- Stands on a servo's deck over the motor pinion and carries the fixed pin of the gear above it. Datum: deck top, motor axis; heights upward.
- Deck: 1.2 thick, with a 6.4 bore on the axis and a 1.8 hole over each motor thread. The wall round it stands 8.2 from the axis. The motor hangs below, with M1.6 threads 5.3 either side of the axis, across the case. Its 4 mm nose rises to −0.4.
- Motor pinion: 3.21 diameter, from −0.1 to 1.5.
- First wheel: 15.87 diameter, axis 9 away along the case, from 0.2 to 1.3. It is already in place when the post goes on.
- Pin: 2 diameter, foot at 3.3, top held by the cover.
- Gear on the pin: a bell of 7 bore with its ceiling at 6.1, where the gear's hub rests; its 14.2 rim starts at 1.5.
- Side loads on that gear at stall: about 280 N at 11.3 and 80 N at 2.3.
- Quantity: 1,500 a year.

The post has to bridge a turning pinion, let a wheel in from one side and still hold a pin upright. Most of it is round, so I turn it from 7075-T6, the stronger aluminium for a column that is partly cut away, and mill the rest.

- **Location:** a 6.38 mm spigot, 1 mm long, centres it in the deck.
- **Flange:** 15 mm across and 1.3 mm thick. The bell's rim passes 0.2 mm above it, so the two screws are countersunk. They go through to the motor and clamp both parts.
- **Pinion room:** a 4.5 mm chamber up to 2.0 mm. A side cut of 8.2 mm radius about the wheel's axis clears the wheel by 0.26 mm.
- **Column:** 6.4 mm, which leaves 0.3 mm inside the bell. The pin presses 2.8 mm deep into a 1.99 mm hole, with 1.3 mm of solid metal between it and the chamber. A 3.4 mm boss on top takes the gear's thrust.

The model, in build123d:

```python
"""Gear post. Bridges the motor pinion and carries the short pin; open toward the first wheel."""

from build123d import *

CENTRE_X = 1  # the first wheel's axis, along the case
MOTOR_X = 10  # the axis of the motor, the post and its pin
LEAD_IN = 0.3
DECK = 22.4  # deck top, the part's z = 0; it, BELL_CEILING, PIN_TOP, POST_CHAMBER_TOP and POST_WINDOW_TOP count from the servo's underside
SMALL_SCREW_CLEAR = 1.8
SMALL_SCREW_SINK = 3.6
MOTOR_SCREW_Y = 5.3
LIGHT_PRESS = 0.01
BELL_CEILING = 28.5
SHORT_PIN_D = 2
SHORT_PIN = 14
PIN_TOP = 39.7
THRUST_D = 3.4
POST_FLANGE_D, POST_FLANGE, POST_D, POST_BOSS = 15, 1.3, 6.4, 0.3
POST_SPIGOT_D, POST_SPIGOT, POST_PLAY = 6.4, 1, 0.02
POST_CHAMBER_D, POST_CHAMBER_TOP, FIRST_WHEEL_ROOM, POST_WINDOW_TOP = 4.5, 24.4, 8.2, 23.9
UP = (Align.CENTER, Align.CENTER, Align.MIN)
DOWN = (Align.CENTER, Align.CENTER, Align.MAX)
MOTOR_SCREWS = [(MOTOR_X, j * MOTOR_SCREW_Y) for j in (-1, 1)]


def top_edges(part):
    return part.edges().group_by(Axis.Z)[-1]


def bottom_edges(part):
    return part.edges().group_by(Axis.Z)[0]


def lead_in(x, z, d, way, size=LEAD_IN):
    """The chamfer at the mouth of a bore that opens up (way 1) or down (-1) at height z."""
    return Solid.make_cone(d / 2 + size, d / 2 - size, 2 * size, Plane((x, 0, z), z_dir=(0, 0, -way)))


with BuildPart() as post:
    Cylinder(POST_SPIGOT_D / 2 - POST_PLAY / 2, POST_SPIGOT, align=DOWN)
    chamfer(bottom_edges(post), LEAD_IN)
    Cylinder(POST_FLANGE_D / 2, POST_FLANGE, align=UP)
    Cylinder(POST_D / 2, BELL_CEILING - POST_BOSS - DECK, align=UP)
    chamfer(top_edges(post), LEAD_IN)
    with Locations((0, 0, BELL_CEILING - DECK)):
        Cylinder(THRUST_D / 2, POST_BOSS, align=DOWN)
        Hole((SHORT_PIN_D - LIGHT_PRESS) / 2, BELL_CEILING - PIN_TOP + SHORT_PIN)
    add(lead_in(0, BELL_CEILING - DECK, SHORT_PIN_D, 1, LEAD_IN / 2), mode=Mode.SUBTRACT)
    with Locations((0, 0, -POST_SPIGOT)):
        Cylinder(POST_CHAMBER_D / 2, POST_CHAMBER_TOP - DECK + POST_SPIGOT, align=UP, mode=Mode.SUBTRACT)
    with Locations((CENTRE_X - MOTOR_X, 0, -POST_SPIGOT)):
        Cylinder(FIRST_WHEEL_ROOM, POST_WINDOW_TOP - DECK + POST_SPIGOT, align=UP, mode=Mode.SUBTRACT)
    with Locations(*[(0, y, POST_FLANGE) for x, y in MOTOR_SCREWS]):
        CounterSinkHole(SMALL_SCREW_CLEAR / 2, SMALL_SCREW_SINK / 2, counter_sink_angle=90)

result = post.part
```
